- Purpose: join one rotor motor to the pod at the end of a drone's arm. Each pod has one above and one below.
- All positions are from the motor axis, x outboard along the arm.
- Motor: 34 mm base with four M3 threads on a 19 mm square, screwed from inside the pod. Its bell, 41 mm across, spins 5.4 mm above the base's seat. The shaft's end screw lies at the centre, and three phase leads come down at x = 12.
- Pod: four M3 threads at x = ±19, y = ±16, screwed from the motor's side.
- A bumper, reaching to x = 36, takes a 2.2 mm tapping screw at x = 31.5.
- Load: 30 N thrust and 0.58 N m.
- The shop cuts sheet but no carbon fibre. 320 a year.

30 N over a 38 mm span needs little strength, so the plate should be light. I use 3 mm phenolic laminate, drilled, countersunk and routed. Across the motor's screws and the lead slot about 25 mm of width remain: 15 N x 9.5 mm / 38 mm³ is under 4 MPa.

The pod screws are countersunk flush. They sit just outside the bell, so a driver reaches them with the motor on. The motor screws come from the other face, so their holes are plain.

A 9 mm hole at the centre gives access to the shaft's end screw. An 8 x 10 mm slot takes the phase leads straight into the pod. The outline is 60 x 42 mm, with its nose tapered to follow the bumper.

It is symmetrical across the arm, so the same plate turned over fits below.

The part in CadQuery (millimetres):

```python
"""Motor plate."""

import cadquery as cq

BOTH = (1, -1)
CLEAR = {2: 2.2, 2.5: 2.7, 3: 3.2, 4: 4.3}
SINK = {d: 2.24 * d for d in CLEAR}  # ISO 10642 heads


def corners(x, y):
    return [(i * x, j * y) for i in BOTH for j in BOTH]


PLATE = 3
COLLAR_SCREW = 16
POD_COLLARS = (-19, 19)
POD_NOSE, BUMPER_SCREW = 36, 31.5
MOTOR_SCREWS = corners(9.5, 9.5)  # standard 19 x 19 motor pattern
LEAD_X = 12

POD_SCREWS = [(r, side * COLLAR_SCREW) for r in POD_COLLARS for side in BOTH]


def pod_nose(half):
    return [(POD_NOSE - 6, half), (POD_NOSE, half - 7), (POD_NOSE, 7 - half), (POD_NOSE - 6, -half)]


# lead slot
lead_slot = (
    cq.Workplane("XY")
    .center(LEAD_X - 0.5, 0)
    .rect(8, 10)
    .extrude(PLATE)
    .edges("|Z")
    .fillet(2)
)

plate = (
    cq.Workplane("XY")
    .polyline([(-24, -21), (-24, 21), (24, 21), *pod_nose(19.5), (24, -21)])
    .close()
    .extrude(PLATE)
    .edges("|Z")
    .fillet(4)
    .cut(lead_slot)
    .faces(">Z")
    .workplane(origin=(0, 0, 0))
    .hole(9)
    .pushPoints(POD_SCREWS)
    .cskHole(CLEAR[3], SINK[3], 90)
    .pushPoints(MOTOR_SCREWS)
    .hole(CLEAR[3])
    .pushPoints([(BUMPER_SCREW, 0)])
    .hole(2.4)
)

result = plate
```
